The floor of an operator's console carries its equipment and ties the cabinet to its feet. Datum: cabinet centre, underside of this part.

- Cabinet's inner faces: x = ±343, y = ±198. Its two front (−y) corners are rounded, with a radius of 16 mm inside. The rear panel's sides are folded in and lie against the side walls, 2 mm thick, from y = 175 to the rear. Screw holes for M4, 16 mm up: in the sides at y = ±130, in the rear (+y) at x = ±260.
- Four feet with M16 stems at x = ±245, y = ±175. Each has a shoulder below and a nut above.
- Computer, 5.5 kg: M4 at x = 11 and 209, y = ±110.
- Transformer, 8 kg: M4 at x = −224 and −56, y = −15 and 95.
- Earth stud M6 at x = −60, y = 165.
- Load: someone leaning on the desk with 500 N makes two feet hold about 720 N each.
- Screws are driven from one side, with no loose nuts.
- 12 a year.

A flat sheet would bend where the feet pull on it, so this is a tray: 2 mm steel with a flange turned up on all four sides, 27 mm high overall. The feet's centres lie 21 mm inside the long flanges, which stiffen the sheet there. The flanges' outer faces measure 686 x 396 mm and lie against the cabinet's walls, so the tray also squares the cabinet.

M4 would find fewer than three threads in 2 mm of steel. The six flange holes and eight equipment holes are therefore 5.4 mm, for clinch nuts, and every screw can be driven from one side.

Feet pass through 17 mm holes. The flanges stop 20 mm short of the sheet's corners, so the bends don't collide and no corner needs welding; the side flanges thus also end 1 mm before the rear panel's folded sides. The two front corners are cut off by 12 mm, to clear the cabinet's rounded ones. The sheet is laser cut, folded and powder coated, with the earth contact masked.

The part in FreeCAD (millimetres):

```python
"""Console floor."""

import math
import FreeCAD as App
import Part
from FreeCAD import Vector

X, Y, Z = Vector(1, 0, 0), Vector(0, 1, 0), Vector(0, 0, 1)
SHEET = 2
LIP = 25
CLINCH_D = 5.4  # the hole for an M4 clinch nut
STUD_D = 6
CONSOLE = (345, 200, 1245)
CONSOLE_LOW = 45
DECK_FIX_Y, DOOR_FIX_X, FEET = (-130, 130), (-260, 260), [(x, y) for x in (-245, 245) for y in (-175, 175)]
FOOT_STEM = 16
PC, PC_AT, TRANSFORMER, TRANSFORMER_AT = (180, 260, 300), (110, 0), (150, 150, 130), (-140, 40)
DECK_EARTH = (-60, 165)


def folded(t, r, a, height, length):
    """A channel of sheet t thick, open toward +Z and centred along Y, with the inner bend radius r and its flanges' middles at x = -a and a."""
    outer, inner, bend = a + t / 2, a - t / 2, r + t
    c = outer - bend  # the bends' centres are at x = -c and c, z = bend
    k = math.sqrt(0.5)

    def at(x, z):
        return Vector(x, -length / 2, z)

    def line(p, q):
        return Part.LineSegment(at(*p), at(*q)).toShape()

    def arc(p, q, s):
        return Part.Arc(at(*p), at(*q), at(*s)).toShape()

    edges = [
        line((-outer, height), (-outer, bend)),
        arc((-outer, bend), (-c - bend * k, bend - bend * k), (-c, 0)),
        line((-c, 0), (c, 0)),
        arc((c, 0), (c + bend * k, bend - bend * k), (outer, bend)),
        line((outer, bend), (outer, height)),
        line((outer, height), (inner, height)),
        line((inner, height), (inner, bend)),
        arc((inner, bend), (c + r * k, bend - r * k), (c, t)),
        line((c, t), (-c, t)),
        arc((-c, t), (-c - r * k, bend - r * k), (-inner, bend)),
        line((-inner, bend), (-inner, height)),
        line((-inner, height), (-outer, height)),
    ]
    return Part.Face(Part.Wire(edges)).extrude(Vector(0, length, 0))


def bosses(d, length, way, *points):
    """Cylinders that start at the points and run along way."""
    return [Part.makeCylinder(d / 2, length, Vector(*p), way) for p in points]


DECK_Z = (CONSOLE_LOW + 16, CONSOLE[2] - 16)


def deck():
    """A tray with four flanges, open toward +Z."""
    t = SHEET
    a, b = CONSOLE[0] - 1.5 * t, CONSOLE[1] - 1.5 * t
    x, y, cut = a - 1.5 * t, b - 1.5 * t, 12
    corners = [(-x, cut - y), (cut - x, -y), (x - cut, -y), (x, cut - y), (x, y), (-x, y)]
    outline = Part.makePolygon([Vector(*c, 0) for c in corners + corners[:1]])
    floor = Part.Face(outline).extrude(Vector(0, 0, t))
    sides = folded(t, t, a, LIP + t, 2 * (y - 20))
    ends = folded(t, t, b, LIP + t, 2 * (x - 20)).rotated(Vector(0, 0, 0), Z, 90)
    tray = floor.multiFuse([sides, ends]).removeSplitter()
    z = DECK_Z[0] - CONSOLE_LOW
    holes = bosses(CLINCH_D, 2 * a + t, X, *[(-a - t / 2, at, z) for at in DECK_FIX_Y])
    holes += bosses(CLINCH_D, t, -Y, *[(at, b + t / 2, z) for at in DOOR_FIX_X])
    holes += bosses(STUD_D, t, Z, (*DECK_EARTH, 0))
    return tray.cut(holes)


def foot_spots(size, at):
    """The four screws in the ears of a unit that stands on the console's floor."""
    return [(at[0] + a * (size[0] / 2 + 9), at[1] + b * (size[1] / 2 - 20)) for a in (-1, 1) for b in (-1, 1)]


holes = bosses(FOOT_STEM + 1, SHEET, Z, *[(x, y, 0) for x, y in FEET])
holes += bosses(CLINCH_D, SHEET, Z, *[(x, y, 0) for x, y in foot_spots(PC, PC_AT) + foot_spots(TRANSFORMER, TRANSFORMER_AT)])

result = deck().cut(holes)
Part.show(result)
```
